- Job: snaps a small housing on a 35 mm rail, grips the upper lip and lets go when pulled up.
- Datum: y back from the lip's front face, z up from the lip's upper edge. The lip is 1 mm thick.
- Housing channel: 10.5 wide for y 1.15–3.95, z 3.15–16.55; open to the rear over 7.3 width below that top, and a 5.2 wide slot above it. In front of the catch a 7.3 wide recess starts at y 0.25 and reaches up to z 3.5. The housing's back is at y = 5.5.
- Travel: 2.8 mm up, which must free the lip even if the housing sags 0.4 on the rail; the channel's ends are the stops.
- Spring: 3.4 diameter, axis y = -0.55, in a pocket open from y -2.4 and z 5.7; pushes down at z = 9.7 with 5 to 11 N.
- Steel pull pin: shank 1.2, axis y = 3.8, head underside z = 24.6; a 1 mm blade lifts it with up to 30 N.
- Pull off the rail: 100 N on the catch.
- Cabinet air, -25 to +70 °C. 30,000 a year.

Acetal slides dry on the housing and the rail, and moulding it round the pin saves a joint.

The catch is 7 mm wide and its tip reaches 2.0 mm below the lip's edge at the lower stop, so the 2.8 mm travel frees it with 0.8 to spare, or 0.4 once the housing sags. A ramp behind the tip lets the rail push the latch up during fitting. On the front a wedge rises 0.9 mm over 1.8. It meets the lip before the latch reaches its lower stop, so the spring grips instead of leaving play.

Wings 10.2 mm wide stop the travel at both ends and bear on the channel's rear wall. With the lip at the very tip, 100 N acts 5.2 mm below them and bends the section through wings and channel, of 16 mm³, to about 33 MPa. That is roughly half of what acetal stands at room temperature; at 70 °C it yields near 40 MPa, so a hot pull leaves little in hand.

A 2 mm lug carries the spring. The back has a 2.2 mm channel to even out the walls; it ends below the pin, which sits in solid material. The top lies 1.5 mm under the pin's head, for the blade.

CAD program (CadQuery, mm):

```python
"""Latch, in the housing's coordinates: the brief's datum lies at y = 44, z = 62.3."""

import math

import cadquery as cq

WIDTH, HEIGHT, BACK = 18, 90, 49.5
MID = HEIGHT / 2
DRAFT = 0.5
FLOOR = 44
RECESS = 35.4
LIP_SLOT = 1.3
RAIL_TOP = MID + RECESS / 2
CATCH_Y = FLOOR + LIP_SLOT
PLAY = 0.15
CATCH_REACH = 2.4
LATCH_Y, LATCH_BACK, LATCH_TOP, STEM_W = 47.8, 49.3, 85.4, 4.9
LATCH_TIP, LATCH_W, CHANNEL_W, CHANNEL_TOP = RAIL_TOP - CATCH_REACH, 7, 2.2, 79
LAND, LEAD_IN, WEDGE = 0.6, 3, 0.9
WING_W, WING_LOW, WING_TOP, LUG_T = 10.2, 65.5, 76, 2
PIN_D, PIN_L, PIN_NECK, PIN_HEAD_D, PIN_HEAD_H, PIN_HEAD_R = 1.2, 6, 1.5, 2.4, 1.3, 1
PIN_PLACE = (0, LATCH_Y, LATCH_TOP + PIN_NECK)
GROOVE_D, GROOVE_L, GROOVES = 1, 0.5, (-5.5, -4.5, -3.5)
SPRING_D = 3.4
SPRING_LOW = 72


def block(width, low, top, y, depth):
    """A drafted block between two heights, from y towards the front (or the back, if depth is negative)."""
    return (
        cq.Workplane("XZ", origin=(0, y, (low + top) / 2))
        .rect(width, top - low)
        .extrude(depth, taper=DRAFT)
    )


def lead_in():
    """What lies under the catch's ramp."""
    return (
        cq.Workplane("YZ")
        .polyline([(CATCH_Y + LAND, LATCH_TIP), (CATCH_Y + LAND, MID), (BACK, MID), (BACK, LATCH_TIP + LEAD_IN)])
        .close()
        .extrude(WIDTH, both=True)
    )


def make_pull_pin():
    pin = (
        cq.Workplane("XY")
        .circle(PIN_HEAD_D / 2)
        .extrude(PIN_HEAD_H)
        .faces(">Z")
        .edges()
        .fillet(PIN_HEAD_R)
    )
    pin = pin.union(cq.Workplane("XY").circle(PIN_D / 2).extrude(-PIN_L))
    for z in GROOVES:  # anchors
        pin = pin.cut(cq.Workplane("XY", origin=(0, 0, z)).circle(PIN_D).circle(GROOVE_D / 2).extrude(GROOVE_L))
    return pin


# cored back
back_depth = LATCH_BACK - LATCH_Y
flare = back_depth * math.tan(math.radians(DRAFT))
latch = (
    block(STEM_W, LATCH_TIP, LATCH_TOP, LATCH_Y, -back_depth)
    .union(block(LATCH_W, LATCH_TIP, WING_TOP, LATCH_Y, -back_depth))
    .cut(block(CHANNEL_W + 2 * flare, WING_LOW - flare, CHANNEL_TOP + flare, LATCH_BACK, back_depth))
)

# stem
stem_depth = LATCH_Y - CATCH_Y
stem = (
    block(STEM_W, LATCH_TIP, LATCH_TOP, LATCH_Y, stem_depth)
    .union(block(LATCH_W, LATCH_TIP, WING_TOP, LATCH_Y, stem_depth))
    .union(block(WING_W, WING_LOW, WING_TOP, LATCH_Y, stem_depth))
)
latch = latch.union(stem)

# lug under the spring
latch = latch.union(block(SPRING_D, SPRING_LOW - LUG_T, SPRING_LOW, CATCH_Y, SPRING_D))

# the spring drives this wedge behind the rail's lip before the wings stop
wedge = (
    cq.Workplane("YZ")
    .polyline([(CATCH_Y, LATCH_TIP + LAND), (CATCH_Y, RAIL_TOP), (CATCH_Y - WEDGE, RAIL_TOP)])
    .close()
    .extrude(LATCH_W / 2 - PLAY, both=True)
)
latch = latch.union(wedge)

latch = latch.cut(lead_in()).cut(make_pull_pin().translate(PIN_PLACE))

result = latch
```
